Along each side of a rail cart's frame, a wall joins two end bulkheads whose facing sides are 824 mm apart, and keeps them square while overhung wheels twist each bulkhead with up to 320 N m beside it. Measured from the wall's middle and up from the wheel flanges' lowest point, a rail lies on it at 155, and four side wheels of 120 mm diameter, centred at ±98 and ±321, must come out sideways when lowered to a height of 45. It also holds a cover by M4 screws at ±168 and ±380, 130, a sensor that looks through a 12 × 24 mm opening at 15, 122 with M3 screws 20 mm above and below, and an M12 towing eye at −15, 115, and lets a screwdriver through at −24 and −132, 143; 300 a year.

Stiffness in its own plane is what counts here, so a flat 6 mm S355 plate does the work. It is laser cut, welded in and then tapped.

Its ends run down to 57 along the bulkheads, for a weld 98 mm long. Between them the lower edge rises to 95, out of the wheels' way. Round cut-outs of 123 mm at the lowered wheel centres give 1.5 mm all round for drawing a wheel off.

Above each wheel 48 mm of height remains. If the plate took the whole 320 N m alone, the stress there would be 320,000/(6 × 48²/6) = 139 MPa; at the screwdriver hole at −132, which lies near the upper edge, it would be about 150.

The towing eye needs more thread than 6 mm offers, so its hole is 14.8 mm and takes an M12 weld nut. Two 12 mm holes pass the screwdriver.

The part in FreeCAD (millimetres):

```python
"""Side plate. Its ends run down the bulkheads, and hold them square against the overhung aisle wheels."""

import FreeCAD as App
import Part
from FreeCAD import Vector

UP = Vector(0, 0, 1)


def pair(x, y):
    return [(-x, y), (x, y)]


def about(centre, spots):
    return [(centre[0] + x, centre[1] + y) for x, y in spots]


WELD_NUTS = {5: (10, 4, 7), 12: (19, 10, 14.8)}  # DIN 929: across flats, height, hole
WHEEL_R = 60
FLANGE_R = 70
AXLE_Z = FLANGE_R  # the rail head lies FLANGE_R - WHEEL_R above the floor
SKIRT_Z = 57
FRAME_TOP = 165
PLATE = 10
STROKE = 40  # of track change and lift
CHAIN_PITCH = 12.7
TEETH = 15
SIDE_LINKS = 50
TIE_LINKS = 46


def span(links):
    return (links - TEETH) / 2 * CHAIN_PITCH


LANE_Z = AXLE_Z + 15  # raised, the lane wheels clear their rails by 15
INNER_Y = span(TIE_LINKS) / 2
OUTER_Y = INNER_Y + span(SIDE_LINKS)
BULKHEAD_FACE = -32
HOUSING_SQUARE = 80
AISLE_FACE = 457
BULKHEAD_T = 15
FLANGE_SEAT = (HOUSING_SQUARE + 4, HOUSING_SQUARE + 4, 2)  # milled into the bulkheads after welding
BULKHEAD_OUT = AISLE_FACE + BULKHEAD_FACE + FLANGE_SEAT[2]
BULKHEAD_Y = BULKHEAD_OUT - BULKHEAD_T
RAIL_Z = FRAME_TOP - PLATE
SIDE_T, SIDE_Z = 6, 95
CARRIER_BORES = pair(INNER_Y, 0) + pair(OUTER_Y, 0)
REDUCER_SCREWS, DRIVER_HOLE = [(24, 64), (24, 143), (132, 143)], 12
COVER_SCREW_Z, SIDE_EYE, SIDE_TOW = 130, (15, 122), (-15, 115)
COVER_SCREWS = pair(168, COVER_SCREW_Z) + pair(380, COVER_SCREW_Z)
EYE_WINDOW = (12, 24)
EYE_SCREWS = [(0, -20), (0, 20)]


def hole(spots, d, depth):
    return [Part.makeCylinder(d / 2, depth, Vector(x, y, 0)) for x, y in spots]


def window(spots, size, depth, r=2):
    """Blocks that stand on the spots, with their upright edges rounded."""
    blocks = []
    for x, y in spots:
        block = Part.makeBox(size[0], size[1], depth, Vector(x - size[0] / 2, y - size[1] / 2, 0))
        upright = [e for e in block.Edges if e.BoundBox.ZLength > depth / 2]
        blocks.append(block.makeFillet(r, upright))
    return blocks


def outline(corners):
    """A face through corners (x, y)."""
    points = [Vector(x, y, 0) for x, y in corners]
    return Part.Face(Part.makePolygon(points + points[:1]))


def both_halves(half):
    return half + [(-x, y) for x, y in reversed(half)]


plate = outline(both_halves([(BULKHEAD_Y, RAIL_Z), (BULKHEAD_Y, SKIRT_Z), (OUTER_Y + 30, SKIRT_Z), (OUTER_Y, SIDE_Z)])).extrude(UP * SIDE_T)

cuts = hole([(-y, z) for y, z in REDUCER_SCREWS if z > SIDE_Z], DRIVER_HOLE, SIDE_T)  # lets the driver through to the reducer's screws
cuts += hole([(y, LANE_Z - STROKE) for y, _ in CARRIER_BORES], 2 * WHEEL_R + 3, SIDE_T)  # lets a lowered wheel be drawn off
cuts += hole(COVER_SCREWS, 4, SIDE_T)
cuts += window([SIDE_EYE], EYE_WINDOW, SIDE_T, 1)
cuts += hole(about(SIDE_EYE, EYE_SCREWS), 3, SIDE_T)
cuts += hole([SIDE_TOW], WELD_NUTS[12][2], SIDE_T)  # M12 for a towing eye

result = plate.cut(cuts)
Part.show(result)
```
